The outer web of a transfer cart's wheel beam is 12 mm plate with a 90 mm round opening on the wheel's axis, through which the bearing is greased. Design the reinforcement for its outer face. Taking the axis as datum: the web's lower edge is 100 mm below; a bearing seat welded inside brings up to 21 kN into the web between 97 and 121 mm above; a deck bracket comes down to 250 mm above; and a lifting point begins 280 mm to one side. A collar, 100 mm outside and 90 mm inside, will be welded round the opening on your part. The area gets knocks from the shop floor. Quantity: 240 a year.

The beam bends and shears across an upright cut, and there the opening takes away 90 x 12 = 1,080 mm² of web section. A plate of the same 12 mm thickness, 330 mm high, leaves 55 mm below the hole and 185 mm above it, which puts back 240 x 12 = 2,880 mm². Its width of 280 mm leaves 95 mm on each side of the hole, over which the welds bring the load into the plate.

It runs from the web's lower edge to 230 mm above the axis. That covers the height at which the bearing seat loads the web, and stays 20 mm below the deck bracket. To the side it ends 140 mm from the axis, well clear of the lifting point.

The hole is 90 mm, flush with the web's opening and the collar's bore, so a grease gun meets no step. The collar's 5 mm wall stands on solid plate.

It is a plain rectangle of S235 with one hole, so laser cutting finishes it. It is welded on and painted with the frame.

The part in OpenSCAD (millimetres):

```openscad
// Doubler.

$fn = 96;

WHEEL_D = 300;
FLANGE_H = 20;
FLANGE_D = WHEEL_D + 2 * FLANGE_H;
AXLE_Z = FLANGE_D / 2;
DECK_T = 10;
DECK_Z = AXLE_Z + 500;
UNDER = DECK_Z - DECK_T;
BEAM_H = 590;
BEAM_Z = UNDER - BEAM_H;
COLLAR_D = 100;
COLLAR_WALL = 5;
DOUBLER_W = 280;
DOUBLER_H = 330;
DOUBLER_T = 12;

module plate() {
    linear_extrude(DOUBLER_T)
        difference() {
            translate([-DOUBLER_W / 2, BEAM_Z - AXLE_Z])
                square([DOUBLER_W, DOUBLER_H]);
            circle(COLLAR_D / 2 - COLLAR_WALL);
        }
}

plate();
```
